- Closes the outer face of a robot's shoulder cheek, over a reducer on one side and cables on the other. Two per robot, 600 a year.
- Datum: shoulder axis on the cheek's face, y up, z outward.
- Cheek outline: a 60 mm radius about the axis, running down through slightly hollow flanks to 10 mm corners centred at (±27, −100).
- Tapped M3 holes: (0, 56), (±52.2, −20.3), (±31.2, −104.3).
- A foam gasket, 1.5 mm thick, follows the rim and must be squeezed to 1 mm.
- Under the cover, screw heads stand 6 mm proud within Ø90, and an earth wire rises about 10 mm near (14, −34).
- Indoors, some dust, knocks from hands; taken off for service. It is a visible face of the robot.

Both cheeks have the same symmetrical outline, so one symmetrical cover and one mould serve both. At 600 a year a moulding in ABS pays, and it forms the screw seats and spacers in one shot.

The shell is 2.5 mm thick, up to 3 mm in the slanted flanks, and rises 20 mm to a flat crown. That leaves 17.5 mm inside, well over the earth wire. The skirt is 7 mm high with 2° of draft, and a 1.5 mm ledge separates it from the slanted flanks. The crown's edge is rounded 4 mm outside and 1.5 mm inside, which keeps the wall even.

Each screw sits in a pocket open to the side, on a 3.2 mm floor, so its head stays within the outline. Under the floor a collar of Ø5.2 stands 1 mm proud and lands on the cheek. The screw therefore clamps solid plastic, and the foam is always squeezed by a third.

CAD program (build123d, mm):

```python
"""Shoulder cover. x and y are as in the brief; z = 0 is the cover's rim, 1 mm out from the cheek's face."""

import math
from build123d import *

CHEEK = [(0, 0, 60, -300), (-27, -100, 10, 400), (27, -100, 10, -300)]
COVER_WALL, COVER_DRAFT, COVER_SEAT = 2.5, 2, 3.2
COVER_LEDGE, CROWN_EDGE = (1.5, 0.4), 4  # width and fall of the ledge on a skirt; radius round a crown, one wall less inside
GASKET_GAP = 1
SCREW_COLLAR = 5.2
SHOULDER_CROWN = [(0, 1, 37, 400), (-9, -36, 18, 60), (9, -36, 18, 400)]
DOWN = (Align.CENTER, Align.CENTER, Align.MAX)


def outline(corners, inset=0):
    """A face bounded by corner arcs and the flanks tangent to them: straight (0), bulging (+) or hollow (-)."""
    flanks = []
    for (x0, y0, r0, flank), (x1, y1, r1, _) in zip(corners, corners[1:] + corners[:1]):
        a, b = Vector(x0, y0), Vector(x1, y1)
        span, along = (b - a).length, (b - a).normalized()
        out = Vector(along.Y, -along.X)
        if flank:
            p, q = flank - r0, flank - r1
            foot = (p * p - q * q + span * span) / (2 * span)
            centre = a + along * foot - out * math.copysign(math.sqrt(p * p - foot * foot), flank)
            first, last = (a - centre) / p, (b - centre) / q
            flanks.append(Edge.make_three_point_arc(*(centre + way * (flank - inset) for way in (first, (first + last).normalized(), last))))
        else:
            way = along * ((r0 - r1) / span) + out * math.sqrt(1 - ((r0 - r1) / span) ** 2)
            flanks.append(Edge.make_line(a + way * (r0 - inset), b + way * (r1 - inset)))
    return Face(Wire([edge for a, b in zip(flanks, flanks[1:] + flanks[:1]) for edge in (a, Edge.make_tangent_arc(a @ 1, a % 1, b @ 0))]))


def on_rim(face, spots, inset=4):
    """Screw places just inside an outline, x pointing outward. A spot is an edge's number and a share of its length."""
    edges = face.edges()
    ways = [(edges[k] @ share, (edges[k] % share).cross(Vector(0, 0, 1))) for k, share in spots]
    return [Location(Plane(point - out * inset, out, (0, 0, 1))) for point, out in ways]


def points_of(places, hand=1):
    return [(hand * p.position.X, p.position.Y) for p in places]


CLEARANCE = {2.5: 2.9, 3: 3.4, 4: 4.5, 5: 5.5}
CHEEK_SPOTS = on_rim(outline(CHEEK), [(0, 0), (1, 0.5), (3, 0.5), (4, 1), (5, 0.5)])


def divided(face, stations):
    """An outline whose straight flanks are divided at these x."""
    edges = []
    for edge in face.edges():
        start, end = edge @ 0, edge @ 1
        points = [start, *sorted((Vector(x, start.Y) for x in stations), key=lambda p: (p - start).length), end]
        edges += [Edge.make_line(a, b) for a, b in zip(points, points[1:])] if edge.geom_type == GeomType.LINE else [edge]
    return Face(Wire(edges))


def crowned(rim, crown, skirt, height, wall=0, crease=()):
    """A cover with an upright skirt, a ledge on it, slanted flanks and a flat crown; with a wall, the room under it."""
    lean, (width, fall), top = skirt * math.tan(math.radians(COVER_DRAFT)), COVER_LEDGE, skirt - 0.8 * wall
    steps = [Pos(0, 0, z) * divided(outline(rim, wall + inset), crease) for z, inset in ((0, 0), (top - fall, lean), (top, lean + width))]
    with BuildPart() as body:
        loft([*steps, Pos(0, 0, height - wall) * outline(crown, 0.4 * wall)], ruled=True)
        fillet(body.faces().sort_by(Axis.Z)[-1].edges(), CROWN_EDGE - wall)
        if wall:
            fillet([e for e in body.edges() if abs(e.center().Z - top + fall) < 0.01], wall / 2)  # under the ledge
    return body.part


def shoulder_shell(wall=0):
    return crowned(CHEEK, SHOULDER_CROWN, 7, 20, wall)


def holes(at, points, diameter, depth):
    """Cuts holes from a face into the piece that is being built."""
    with Locations(*[at * Pos(x, y) for x, y in points]):
        Cylinder(diameter / 2, depth, align=DOWN, mode=Mode.SUBTRACT)


def screw_pocket(width, floor):
    """A drafted notch, open to the outside, in which a screw head sits."""
    with BuildPart() as pocket:
        with BuildSketch(Plane.XY.offset(floor)):
            SlotCenterPoint((5, 0), (0, 0), width)
        extrude(amount=40, taper=-COVER_DRAFT)
    return pocket.part


def cover_outside(shell, spots, collar):
    with BuildPart() as outside:
        add(shell())
        add([spot * screw_pocket(6.6, COVER_SEAT) for spot in spots], mode=Mode.SUBTRACT)
        if collar:
            with Locations(*spots):
                Cylinder(SCREW_COLLAR / 2, collar, align=DOWN)
        holes(Pos(0, 0, COVER_SEAT), points_of(spots), CLEARANCE[3], COVER_SEAT + collar)
    return outside.part


def cover_room(shell, spots):
    with BuildPart() as room:
        add(shell(COVER_WALL))
        add([spot * screw_pocket(10.6, -1) for spot in spots], mode=Mode.SUBTRACT)
    return room.part


shell = shoulder_shell
spots = CHEEK_SPOTS
collar = GASKET_GAP

with BuildPart() as moulding:
    add(cover_outside(shell, spots, collar))
    add(cover_room(shell, spots), mode=Mode.SUBTRACT)

result = moulding.part
```
